A robot's head nods on two pivots; one is driven, and this is the pin of the other. It turns in a 6801 ball bearing (12 x 21 x 5 mm, inner ring 14.9 mm over its shoulder). Distances run outward from the bearing's inner face. The head hangs on a 3 mm aluminium sheet that lies from 6.5 to 9.5 mm and has a fork 8.1 mm wide, open downward, which is dropped over the pin. The sheet must turn with the pin and be clamped to it by an M3 screw and a washer from outside. Inward, 13.5 mm is free. Allow 100 N across the pin, if a guest hangs on the head. 150 a year, used indoors.

The sheet drops on from above, so the pin's end gets two flats 8 mm apart, which fit the 8.1 mm fork and turn with it. They start at 6.5 mm, at the sheet's inner face. The pin ends at 9.3 mm, 0.2 mm short of the outer face, so the washer clamps the sheet and not the pin.

The journal is 12 mm and is pressed into the bearing. Behind it a collar 14.6 mm in diameter and 4 mm long keeps the pin from sliding outward through the bearing. It is smaller than the inner ring's 14.9 mm shoulder, so it cannot rub on the seal or the outer ring.

A 100 N load acts 5.5 mm from the bearing's middle: 0.55 N m on about 169 mm³, or 3 MPa. Aluminium is ample. I turn it from bar, tap it M3 right through, and mill the two flats.

The model, in build123d:

```python
"""Idle trunnion. Outward is +z; the bearing's inner face lies at z = 16."""

from build123d import *

YOKE_X = 33
SERVO_SPLINE = (5.9, 11.6, 15.4)
TRUNNION_D = 12
TRUNNION_FLATS = 8
TILT_BEARING_X = 49
CHEEK_X = 55.5
HEAD_FRAME_T = 3
SIDES = (-1, 1)


def box(x0, x1, y0, y1, z0, z1, mode=Mode.ADD):
    with Locations(((x0 + x1) / 2, (y0 + y1) / 2, (z0 + z1) / 2)):
        Box(abs(x1 - x0), abs(y1 - y0), abs(z1 - z0), mode=mode)


def turned(profile, place=Location(), mode=Mode.ADD):
    """A profile of (radius, height) revolved about the z of a place."""
    with BuildSketch(Plane(place * Plane.XZ.location)) as section:
        with BuildLine():
            Polyline(*profile, close=True)
        make_face()
    revolve(section.sketch, Axis(place.position, Plane(place).z_dir), mode=mode)


TRUNNION_Z = (SERVO_SPLINE[1] + 0.4, TILT_BEARING_X - YOKE_X, CHEEK_X - YOKE_X, CHEEK_X + HEAD_FRAME_T - 0.2 - YOKE_X)
TRUNNION_COLLAR = 14.6


def trunnion_body(bore):
    """Runs in a bearing, and carries the head frame on two flats."""
    r, (z0, z1, z2, z3) = TRUNNION_D / 2, TRUNNION_Z
    turned([(bore / 2, z0), (TRUNNION_COLLAR / 2, z0), (TRUNNION_COLLAR / 2, z1), (r, z1), (r, z3 - 0.3), (r - 0.3, z3), (bore / 2, z3)])
    for s in SIDES:
        box(s * TRUNNION_FLATS / 2, s * TRUNNION_D, -TRUNNION_D, TRUNNION_D, z2, z3, Mode.SUBTRACT)


with BuildPart() as trunnion:
    trunnion_body(3)

result = trunnion.part
```
